Two of these stand side by side at each station of a test machine and guide a carriage up and down, in polymer-lined bushings of 16 mm bore. The foot sits in a seat 16.1 mm in diameter and 4 mm deep in a base plate, and is held by an M8 screw from below that reaches 19 mm into it. Measured from the seat's floor, a 15 mm thick clamp plate with 16.03 mm bores grips it anywhere from 286 mm (its underside at the lowest setting) to 451 mm (its top at the highest). A pull of 25 N by hand may act on each at the highest setting. Steam from a hot bath is near. With twelve in a machine, 240 a year are needed.

The bushings need a hard, round and smooth surface, and that is sold by the metre: hardened, chromed 16 mm shafting, whose chrome also stands the steam. I cut it to 455 mm, 4 mm over the highest clamp position. The cut ends are bare steel and would rust, so the top one gets a coat of clear lacquer, and the foot's face a film of grease as it goes into its seat, kept off the thread, which takes thread lock.

With 25 N at about 440 mm the bending stress in the tapped foot is 11 Nm / 377 mm³ = 29 MPa, and the top moves about 1 mm.

The seat has 0.1 mm of play, so the foot's end face sets how upright the post stands. An error of 0.02 mm across 16 mm would lean the top by 0.6 mm. I therefore have that face ground square to the shaft.

The core is soft enough to tap. The M8 thread is 22 mm deep, 3 mm more than the screw needs. Both ends have a 0.5 mm chamfer, so they enter the seat and don't cut the bushings' lining.

CAD program (CadQuery, mm):

```python
"""Post."""

import cadquery as cq

PITCH = {3: 0.5, 4: 0.7, 5: 0.8, 6: 1, 8: 1.25, 16: 2}  # ISO 261 coarse
CORE = {3: 2.5, 4: 3.3, 5: 4.2, 6: 5, 8: 6.8, 16: 14}
LEAD_IN = 0.5
POST_D = 16
POST_L = 455
POST_TAP = 22

post = (
    cq.Workplane("XY")
    .circle(POST_D / 2)
    .extrude(POST_L)
    .edges("%CIRCLE")
    .chamfer(LEAD_IN)
    .faces("<Z")
    .workplane()
    .hole(8, POST_TAP)
    .faces("<Z")
    .workplane()
    .hole(CORE[8], POST_TAP + 2 * PITCH[8])
)

result = post
```
